- Last piece of a robot arm: it carries the customer's tool.
- Tool side: ISO 9409-1-50-4-M6, that is 63 outside, a 31.5 centring recess, four M6 on a 50 circle and a 6 mm locating hole on the same circle, midway between two threads. The usual tool, a gripper, has a hole for a pin there.
- Arm side, the datum face: the last joint's output has a spigot 78.9 across and 14 long, with eight radial M4 threads 6.5 from its shoulder, one 6° off pitch. A rubber band, 88 outside and 13 wide, is to cover the screws.
- Tool face no more than 60 from the datum.
- 20 kg payload; the joint's brake holds 100 N m.
- Tools are changed often. No cable passes through.
- Yearly need: 200.

Both interfaces are round and concentric, so I turn the part from 6061 and drill it afterwards.

The arm side is a socket, 79 bore and 15 deep, that slips over the spigot. Its rim is cut back to 85 over 13 mm for the band, which leaves a 3 mm wall for the countersunk M4 screws. At 100 N m each of the eight carries 100 / (8 x 0.0394) = 320 N.

From 88 the outside tapers to the standard's 63, and the tool face ends up 49 from the datum. The M6 threads are 14 deep, more than two diameters, because tools come and go. The pin is pressed into a hole 8 deep.

No cable passes, so a solid floor of 14 mm closes the part between the 31.5 recess and a 40 mm pocket that saves weight.

The model, in CadQuery:

```python
"""Tool flange."""

import cadquery as cq

PITCH = {6: 1}
CLEAR = {4: 4.5}  # ISO 273 medium
SUNK_HEAD = 2.24  # ISO 10642 head over thread diameter
SINK_UNDER = 0.3  # a countersunk head lies so far under a round face
TIGHT = 0.02
LEAD = 0.5  # lead-in chamfer
ODD_SCREW = 6  # one screw of each radial ring stands so many degrees off its pitch, so that a link fits one way only


class Boss:
    """A socket with a ring of radial screws under a rubber band."""
    d = 88
    bore = 79
    band = 13
    band_t = 1.5
    screw = 4
    count = 8


DOWEL = 6
TOOL_D, TOOL_PCD, TOOL_RECESS, TOOL_L, TOOL_SKIRT, TOOL_TAPER = 63, 50, 31.5, 49, 20, 14  # ISO 9409-1-50-4-M6
TOOL_SCREW, TOOL_THREAD = 6, 14

step = Boss.d - 2 * Boss.band_t
room = Boss.band + 2  # socket depth


def tool_flange_profile():
    """z = 0 is the rim that meets the output flange; the tool face is at -TOOL_L."""
    return [
        (0, -TOOL_L + 6),
        (TOOL_RECESS / 2, -TOOL_L + 6),
        (TOOL_RECESS / 2, -TOOL_L + LEAD),
        (TOOL_RECESS / 2 + LEAD, -TOOL_L),
        (TOOL_D / 2 - LEAD, -TOOL_L),
        (TOOL_D / 2, -TOOL_L + LEAD),
        (TOOL_D / 2, -TOOL_SKIRT - TOOL_TAPER),
        (Boss.d / 2, -TOOL_SKIRT),
        (Boss.d / 2, -Boss.band),
        (step / 2, -Boss.band),
        (step / 2, 0),
        (Boss.bore / 2 + LEAD, 0),
        (Boss.bore / 2, -LEAD),
        (Boss.bore / 2, -room),
        (20, -room),
        (20, -TOOL_L + 20),
        (0, -TOOL_L + 20),
    ]


flange = cq.Workplane("XZ").polyline(tool_flange_profile()).close().revolve(360, (0, 0), (0, 1))

# The screw ring of the boss, countersunk from outside
clear = CLEAR[Boss.screw]
sink = SUNK_HEAD * Boss.screw + 2 * SINK_UNDER
depth = (step - Boss.bore) / 2 + 1
screw_hole = (
    cq.Workplane("XZ", origin=(step / 2, 0, -Boss.band / 2))
    .polyline([
        (0.5, 0),
        (0.5, sink / 2 + 0.5),
        ((clear - sink) / 2, clear / 2),
        (-depth, clear / 2),
        (-depth, 0),
    ])
    .close()
    .revolve(360, (0, 0), (1, 0))
)
for k in range(Boss.count):
    angle = 360 * (k + 0.5) / Boss.count + (ODD_SCREW if k == 0 else 0)
    flange = flange.cut(screw_hole.rotate((0, 0, 0), (0, 0, 1), angle))

# Tapped holes and dowel hole in the tool face
tool_face = cq.Workplane("XY", origin=(0, 0, -TOOL_L))
pitch = PITCH[TOOL_SCREW]
threads = tool_face.polarArray(TOOL_PCD / 2, 45, 360, 4).circle(TOOL_SCREW / 2).extrude(TOOL_THREAD)
cores = (
    tool_face.polarArray(TOOL_PCD / 2, 45, 360, 4)
    .circle((TOOL_SCREW - pitch) / 2)
    .extrude(TOOL_THREAD + 3 * pitch)
)
dowel = tool_face.center(TOOL_PCD / 2, 0).circle((DOWEL - TIGHT) / 2).extrude(8)

result = flange.cut(threads).cut(cores).cut(dowel)
```
